This is the duct and backbone of a plug-in fan module, 28 mm long, which slides between guides 40.4 mm apart. From the inlet face, an impeller's blades, of 18.4 mm tip radius, turn between 5.8 and 20.5 mm, and its hub ends at 21.5 mm. Its motor has a 20 mm base with its back at 26.5 mm, three M2 threads on a 13 mm circle, and four 0.8 mm leads that leave at 8.3 mm radius and must return to the inlet side clear of the blades. Three 2.9 mm screws and a 3.0 mm light rod pass through the corners of a 32 mm square. A plug locates at the inlet by two 1.92 mm dowels, 1.8 mm long, 17.7 mm below the axis and 11.8 mm to either side. A collar at the outlet locates by two spigots, 4.25 x 1.95 mm and 1.4 mm long. The 6.4 mm wide stem of a T-shaped label is glued along the middle of one side, from 8 mm behind the inlet face to the outlet and on over the collar. The air reaches 60 °C; plastics must be V-0. We need 500,000 a year.

The impeller needs a round, stable duct, so I mould the frame in PBT-GF30 V0. The bore narrows from 19.05 to 18.8 mm radius, which leaves 0.4 to 0.6 mm at the blade tips and gives the core its draft.

Outside, 3.8 mm flanges make the 40 mm square that runs in the guides. Grooves between duct and corner columns avoid thick plastic; four slides form them.

Three struts hold the motor's base, 2 mm behind the blades. Two are 2 mm wide. The third is 4.6 mm, because a 2.4 mm slot in it carries the leads outward. They return along a channel outside the duct, under a 6 mm long tab that holds them down. A matching channel opposite gives the collar its second spigot seat.

The corner holes taper from both faces to about 3.35 mm in the middle, which still clears the rod. Small cored holes in the inlet flange, 2 mm wide and 2.9 mm deep, take the plug's dowels.

CAD program (FreeCAD, mm):

```python
"""Fan frame. x runs along the fan's axis from the inlet face, +y is up, and the far side is -z."""

import math

import FreeCAD as App
import Part
from FreeCAD import Vector

DRAFT = 0.6
FAN, FAN_DEPTH, FAN_PITCH, FAN_HOLE = 40, 28, 32, 3.5
CORNER = FAN_PITCH / 2
CORNER_R = FAN / 2 - CORNER
FLANGE, COLUMN_R, BAND, BAND_STEP, BAND_RIB = 3.8, 3.7, 17.6, 0.15, 6.5
DUCT_R, FLARE_X, FLARE_R = 20.2, 17.5, 24
BORE_R, MOUTH_R, INLET_LEAD, DIFFUSER_R = 18.8, 19.05, 0.3, 22
STRUT_X, STRUT, LEAD_STRUT, STRUT_ANGLE = 22.5, 2, 4.6, 60
BASE_R, BASE_WALL = 11.4, 1.5
CHANNEL_SIDE, CHANNEL_Y, CHANNEL_FLOOR, CHANNEL_R = 8.7, 15.4, 17.9, 2.65
KEEPER_X, KEEPER_LENGTH, KEEPER_Y, KEEPER_T = 7.8, 6, 13.3, 0.9  # the tab over the lead channel
LIP, SLIT_Y, SLIT, LEAD_SLOT = 2.4, 10, 1.4, 2.4
CORE_PIN, CORE_DEPTH, CORE_PIN_AT = 2, 2.9, (17.7, 11.8)
CORE_PINS = [(a * y, b * z) for a in (1, -1) for b in (1, -1) for y, z in (CORE_PIN_AT, CORE_PIN_AT[::-1]) if y > z or a != b]
MOTOR_D = 20
MOTOR_PCD = 13
MOTOR_SCREW = 2
LEAD_EXIT_R = 8.3
MOTOR_SEAT = FAN_DEPTH - BASE_WALL
SLOT_STARTS = (BORE_R - 0.6, LEAD_EXIT_R - LEAD_SLOT / 2)  # the far lead slot runs along its strut and opens behind the motor, where the leads come out
BOSS_R = 2.9
LABEL_STEM = 6.4
LABEL_X = 8
CORNERS = [(y, z) for y in (CORNER, -CORNER) for z in (CORNER, -CORNER)]  # the first takes the light pipe
SIDES = (0, 180)


def along_x(shape, x, y, z):
    """An upright round shape laid along x, its foot centred at the point."""
    shape.Placement = App.Placement(Vector(x, y, z), App.Rotation(Vector(1, 1, 1), 120))
    return shape


def rod(x, radius, length, y=0, z=0):
    """A cylinder along x."""
    return along_x(Part.makeCylinder(radius, length), x, y, z)


def drafted_rod(x, radius, length, taper, y=0, z=0):
    """A cone along x with the given radius at x; it narrows away from there if taper is positive."""
    end = radius - abs(length) * math.tan(math.radians(taper))
    (x0, r0), (x1, r1) = sorted(((x, radius), (x + length, end)))
    return along_x(Part.makeCone(r0, r1, x1 - x0), x0, y, z)


def drafted_block(x, length, y0, y1, z0, z1, taper):
    """A block with the given four sides at x; it narrows away from there."""
    d = abs(length) * math.tan(math.radians(taper))
    ends = sorted(((x, y0, y1, z0, z1), (x + length, y0 + d, y1 - d, z0 + d, z1 - d)))
    (xa, ya0, ya1, za0, za1), (xb, yb0, yb1, zb0, zb1) = ends
    # a wedge narrows along its own y, which is turned to x here
    wedge = Part.makeWedge(za0, xa, ya0, yb0, zb0, za1, xb, ya1, yb1, zb1)
    return wedge.rotated(Vector(0, 0, 0), Vector(1, 1, 1), 240)


def block(x0, x1, y0, y1, z0, z1):
    """A box by its six faces."""
    return Part.makeBox(x1 - x0, y1 - y0, z1 - z0, Vector(x0, y0, z0))


def turned(*points):
    """A profile in x and radius, revolved about the fan's axis."""
    outline = Part.makePolygon([Vector(x, r, 0) for x, r in points + points[:1]])
    return Part.Face(outline).revolve(Vector(0, 0, 0), Vector(1, 0, 0), 360)


def about_axis(shape, angle):
    """The shape turned about the fan's axis."""
    return shape.rotated(Vector(0, 0, 0), Vector(1, 0, 0), angle)


def rounded_plate(x, size, radius, depth):
    """A square plate with round corners."""
    plate = block(x, x + depth, -size / 2, size / 2, -size / 2, size / 2)
    edges = [e for e in plate.Edges if abs(e.Vertexes[0].X - e.Vertexes[1].X) > depth / 2]
    return plate.makeFillet(radius, edges)


def lead_channel():
    """The room for the leads along one corner of the frame, with the slit by which they are laid in."""
    y, z = CORNERS[0]
    return (
        block(FLANGE, FAN_DEPTH, CHANNEL_SIDE, CHANNEL_Y, CHANNEL_FLOOR, FAN)
        .cut(rod(0, CHANNEL_R, FAN_DEPTH + 1, y, z))
        .fuse(block(LIP, FLANGE, CHANNEL_SIDE, KEEPER_Y, CHANNEL_FLOOR, FAN))
        .fuse(block(0, LIP, SLIT_Y - SLIT / 2, SLIT_Y + SLIT / 2, CHANNEL_FLOOR, FAN))
        .removeSplitter()
    )


def lead_tunnel():
    """The way through the inlet flange and under the keeper."""
    length = KEEPER_X + KEEPER_LENGTH
    y, z = CORNERS[0]
    return (
        drafted_block(0, length, CHANNEL_SIDE - 0.2, KEEPER_Y + 0.2, CORNER - 0.2, FAN / 2 - KEEPER_T + 0.05, DRAFT)
        .cut(drafted_rod(0, DUCT_R - 0.2, length, -DRAFT))
        .cut(drafted_rod(0, CHANNEL_R + 0.05, length, -DRAFT, y, z))
    )


def lead_slot(start):
    """The slot in the outlet face through which leads reach a channel."""
    slot = drafted_block(FAN_DEPTH, -FLANGE, start, FLARE_R, -LEAD_SLOT / 2, LEAD_SLOT / 2, DRAFT)
    return about_axis(slot, STRUT_ANGLE).cut(block(0, FAN_DEPTH + 1, 0, FAN, CHANNEL_FLOOR, FAN))


def air_outline(x, inset):
    """The air's way at x, clear of the solid round the four corner holes and of the lead channels."""
    side = MOUTH_R - 0.1 - inset
    rib = BAND_RIB - inset
    floor = CORNER - inset
    boss = BOSS_R + inset
    edge = CORNER - boss
    mid = CORNER - boss * math.sqrt(0.5)
    half_outline = (
        (rib, side),
        (rib, floor),
        (CORNER - math.sqrt(boss**2 - inset**2), floor),
        (mid, mid),
        (CORNER, edge),
        (side, edge),
        (side, -edge),
        (CORNER, -edge),
        (mid, -mid),
        (edge, -CORNER),
        (edge, -side),
        (-rib, -side),
    )
    edges = []
    for way in (1, -1):
        p = [Vector(x, way * y, way * z) for y, z in half_outline]
        edges += Part.makePolygon(p[:3]).Edges
        edges.append(Part.Arc(p[2], p[3], p[4]).toShape())
        edges += Part.makePolygon(p[4:8]).Edges
        edges.append(Part.Arc(p[7], p[8], p[9]).toShape())
        edges += Part.makePolygon(p[9:]).Edges
    return Part.Wire(edges)


def diffuser():
    """The duct's outlet opens into the corners, clear of columns and lead channels."""
    inset = (FAN_DEPTH - STRUT_X) * math.tan(math.radians(3))
    room = Part.makeLoft([air_outline(STRUT_X, inset), air_outline(FAN_DEPTH, 0)], True, True)
    return room.common(
        turned((STRUT_X, 0), (FAN_DEPTH, 0), (FAN_DEPTH, DIFFUSER_R), (STRUT_X, BORE_R - 0.1))
    )


frame = rounded_plate(0, FAN_PITCH + 2 * COLUMN_R, COLUMN_R, FAN_DEPTH)

# the grooves between duct and columns
grooves = turned(
    (FLANGE + 0.2, DUCT_R), (FLARE_X, DUCT_R), (FAN_DEPTH - FLANGE, FLARE_R), (FAN_DEPTH - FLANGE, FAN), (FLANGE - 0.6, FAN)
)
frame = frame.cut(grooves)

half = FAN / 2 - BAND_STEP
frame = frame.fuse(block(0, FAN_DEPTH, -half, half, -BAND / 2, BAND / 2))
frame = frame.fuse(block(0, FAN_DEPTH, -BAND / 2, BAND / 2, -half, half))
rib = block(0, FAN_DEPTH, BAND_RIB, BAND / 2, 0, FAN / 2)
for side in SIDES:  # a rib along each lead channel
    frame = frame.fuse(about_axis(rib, side))
for y, z in CORNERS:
    frame = frame.fuse(rod(0, COLUMN_R, FAN_DEPTH, y, z))

dip = grooves.common(block(KEEPER_X + KEEPER_LENGTH, STRUT_X, BAND_RIB, BAND / 2, 0, FAN))
for side in SIDES:  # past the keeper each rib gives way to the duct's round
    frame = frame.cut(about_axis(dip, side))
frame = frame.fuse(block(LABEL_X, FAN_DEPTH, -LABEL_STEM / 2, LABEL_STEM / 2, 0, FAN / 2))  # the label's land

for x in (0, FAN_DEPTH - FLANGE):
    frame = frame.fuse(rounded_plate(x, FAN, CORNER_R, FLANGE))
frame = frame.removeSplitter()

frame = frame.cut(
    turned((0, 0), (FAN_DEPTH, 0), (FAN_DEPTH, MOUTH_R), (STRUT_X, BORE_R), (2 * INLET_LEAD, MOUTH_R), (0, MOUTH_R + INLET_LEAD))
)
frame = frame.cut(diffuser())

# the motor's base on three struts, the wide one for the leads
base = drafted_rod(STRUT_X, BASE_R, FAN_DEPTH - STRUT_X, 1)
for i, width in enumerate((LEAD_STRUT, STRUT, STRUT)):
    strut = drafted_block(STRUT_X, FAN_DEPTH - STRUT_X, 0, FLARE_R, -width / 2, width / 2, 1)
    base = base.fuse(about_axis(strut, STRUT_ANGLE + 180 + 120 * i))
reach = MOUTH_R + 0.3
base = base.removeSplitter().common(block(0, FAN_DEPTH, -reach, reach, -reach, reach))
frame = frame.fuse(base)

frame = frame.cut(drafted_rod(MOTOR_SEAT, MOTOR_D / 2 + 0.1, STRUT_X - MOTOR_SEAT, -1))
for i in range(3):
    angle = math.radians(STRUT_ANGLE + 120 * i)
    y, z = MOTOR_PCD / 2 * math.cos(angle), MOTOR_PCD / 2 * math.sin(angle)
    frame = frame.cut(rod(0, MOTOR_SCREW / 2 + 0.15, FAN_DEPTH, y, z))
for x, way in ((0, 1), (FAN_DEPTH, -1)):
    for y, z in CORNERS:
        frame = frame.cut(drafted_rod(x, FAN_HOLE / 2 + 0.07, way * FAN_DEPTH / 2, DRAFT, y, z))
# cored corners
for y, z in CORE_PINS:
    frame = frame.cut(drafted_rod(0, CORE_PIN / 2, CORE_DEPTH, 1, y, z))

# the keeper that holds the leads down
keeper = block(KEEPER_X, KEEPER_X + KEEPER_LENGTH, CHANNEL_SIDE, KEEPER_Y, CHANNEL_FLOOR, FAN / 2)
for side, start in zip(SIDES, SLOT_STARTS):  # the leads use the far channel
    frame = (
        frame.cut(about_axis(lead_channel(), side))
        .fuse(about_axis(keeper, side))
        .cut(about_axis(lead_tunnel(), side))
        .cut(about_axis(lead_slot(start), side))
    )

result = frame.removeSplitter()
Part.show(result)
```
